Our panda robot needs its left ear. The head is a hard, painted nylon shell, nearly a ball, with a radius of about 160 mm where the ear stands. Seen from the front, the ear points out from the head's centre at 43° above the horizontal, and its middle lies 20 mm ahead of that centre.

It should look like a round, soft panda ear, black, and follow the head without a visible gap. No fastener may show, and the inside of the head isn't reachable there.

Children will grab it: allow 60 N in any direction at the tip. There must be no sharp edge. It is used indoors, and its weight sits high on the robot, so keep it light. Fifty a year.

At fifty a year, a doubly curved part that must match another curved surface is best laser-sintered. PA12 is tough enough for a grabbing hand and takes black dye.

The ear is a flattened ball, 114 mm across and 44 mm thick, centred 144 mm from the head's centre. About 40 mm of it stands out, and it has no edge except where it meets the head. The head's own shape, grown by 0.1 mm, is cut out of it: that leaves an even gap for glue and no visible joint.

It is hollow with a 3 mm wall, 2.7 mm at its thinnest, and open toward the head, which saves weight and lets the powder out. The rim is about 250 mm long, so it offers some 750 mm² for bonding. A 60 N pull at the tip, 40 mm up and across the thin way, puts about 0.3 MPa on the glue. No screw or peg is needed. But the glue must grip the nylon and not the paint: the head is masked under the ear before it is painted, and both faces are roughened before gluing.

The part in build123d (millimetres):

```python
"""Left ear."""

import functools
from build123d import *

RIGHT = 1
HEAD_TOP = 157
HEAD_OUTLINE = [(168, 30), (155, 30), (144, 30), (116, 20), (130, 20), (150, 25)]  # from the crown down: each arc's radius and sweep
HEAD_CHIN = -100
HEAD_EDGE = 8
EAR_R, EAR_T, EAR_X, EAR_RISE, EAR_OUT = 57, 22, -20, 43, 144
FAR = 1500
CUT = Mode.SUBTRACT


@functools.cache
def head_form(lift=0):
    """A ball with a flattened crown, and a jaw that tucks in to a flat underside."""
    with BuildPart() as form:
        with BuildSketch(Plane.XZ) as outline:
            with BuildLine():
                end, way = (0, HEAD_TOP + lift), (1, 0)
                for radius, sweep in HEAD_OUTLINE:
                    arc = JernArc(end, way, radius + lift, -sweep)
                    end, way = arc @ 1, arc % 1
                Polyline(end, (0, end.Y), (0, HEAD_TOP + lift))
            make_face()
            with Locations((0, HEAD_CHIN - lift)):
                Rectangle(FAR, FAR, align=(Align.CENTER, Align.MAX), mode=CUT)
            fillet(outline.vertices().group_by(Axis.Y)[0].sort_by(Axis.X)[-1], HEAD_EDGE + lift)
        revolve(axis=Axis.Z)
    return form.part


def ear_place(side):
    return Rot(side * (EAR_RISE - 90), 0, 0)


def make_right_ear():
    """It stands along z from the head's origin, a flattened ball that is hollow toward the head."""
    with BuildPart() as ear:
        for less, mode in ((0, Mode.ADD), (3, CUT)):
            with BuildSketch(Plane.XY.offset(EAR_OUT)) as section:
                with Locations((EAR_X, 0)):
                    Ellipse(EAR_T - less, EAR_R - less)
                Rectangle(FAR, FAR, align=(Align.CENTER, Align.MAX), mode=CUT)
            revolve(section.sketch, Axis((0, 0, EAR_OUT), (1, 0, 0)), mode=mode)
        add(ear_place(RIGHT).inverse() * head_form(0.1), mode=CUT)
    return ear.part


result = mirror(make_right_ear(), Plane.XZ)
```
